- Holds a rubber splash curtain against the outside of a floor scrubber's skirt, along one half of the machine, and backs a rubber bumper. One for each half: 4,000 a year.
- Skirt outline, from the middle of the front: 264 mm sideways, a corner of 18 mm radius, 400 mm straight back, then 169 mm further back while it closes in by 45 mm.
- The curtain is 3 mm thick and lies between skirt and this part.
- The bumper, 36 mm high and 8 mm thick, is glued over the front and the straight side. Nothing may stand up under it.
- The skirt's wall is 4 mm plastic. Skirt and curtain will be drilled to suit this part.
- Knocks against walls at walking pace, water and detergent.

Left and right halves are mirror images, and I want one piece for both. A strip that is symmetrical about its mid-height does that: turned over, it fits the other side. So all screw holes lie on the centre line.

It is 3.04 mm mild steel, 36 mm high like the bumper, laser-cut flat and folded. The corner has a 21 mm inside radius, the skirt's 18 plus the curtain's 3. A slight second bend follows the closing tail.

Six M5 screws hold it, never more than about 175 mm apart, so the rubber stays pinched between them. The four under the bumper are countersunk so that the bumper can lie flat. A cross-recessed M5 head is 2.7 mm high, with a short straight rim above its cone, and in a 9.6 mm countersink would stand up to 0.4 mm proud. So the countersinks are 10.6 mm wide: that sinks the heads by 0.1 mm and leaves 0.5 mm of plain hole below. The two at the tail are in the open and get plain holes. Powder coat keeps off the detergent.

The part in CadQuery (millimetres):

```python
"""Clamp strip. x runs to the rear from 3 mm ahead of the skirt's front, y from the machine's middle to its right, z up from the strip's mid-height."""

import cadquery as cq

PLATE = 3.04
UP = cq.Vector(0, 0, 1)
SKIRT_END = 572
CURTAIN_T = 3
RUB_H = 36
SKIRT_LEVELS = [(70, 3, 264, 18, 403, 219), (116, 3.5, 263.5, 18, 403, 218.5), (152, 12, 255, 18, 408, 217.5)]
RUB_SCREWS = ((60, 190), (100, 270), (45, 150))  # along the front from the middle, along the side, and along the tail


def rim_line(out):
    """The plan of the skirt's right half, so far outside its wall: from the middle of the front to the tail."""
    _, front, half, _, kink, tail = SKIRT_LEVELS[0]
    along = cq.Vector(SKIRT_END - kink, tail - half, 0).normalized()
    bend = cq.Vector(kink - out * along.y / (1 + along.x), half + out, 0)
    last = cq.Vector(SKIRT_END - out * along.y, tail + out * along.x, 0)
    return [cq.Vector(front - out, 0.5, 0), cq.Vector(front - out, half + out, 0), bend, last]


def round_bends(body, out):
    """Round the two bends of the face that lies so far outside the skirt's wall."""
    corner, kink = (cq.selectors.NearestToPointSelector(p.toTuple()) for p in rim_line(out)[1:3])
    return body.edges(corner + kink).fillet(SKIRT_LEVELS[0][3] + out)


def rim_strip(out, gauge, height):
    outline = rim_line(out) + rim_line(out + gauge)[::-1]
    strip = cq.Workplane("XY").polyline(outline).close().extrude(height / 2, both=True)
    strip = round_bends(strip, out)
    return round_bends(strip, out + gauge)


def make_clamp_strip():
    strip = rim_strip(CURTAIN_T, PLATE, RUB_H)
    middle, corner, kink, tail = rim_line(0)
    legs = ((middle, corner), (corner, kink), (kink, tail))
    for i, ((a, b), distances) in enumerate(zip(legs, RUB_SCREWS)):
        along = (b - a).normalized()
        normal = UP.cross(along)
        face = cq.Plane(origin=a + normal * (CURTAIN_T + PLATE), xDir=along, normal=normal)
        screws = strip.copyWorkplane(cq.Workplane(face)).pushPoints([(d, 0) for d in distances])
        if i < 2:
            strip = screws.cskHole(5.5, 10.6, 90, depth=5)  # an M5 head's cone would be 10.4 wide at its top
        else:
            strip = screws.hole(5.5, depth=5)
    return strip


result = make_clamp_strip()
```
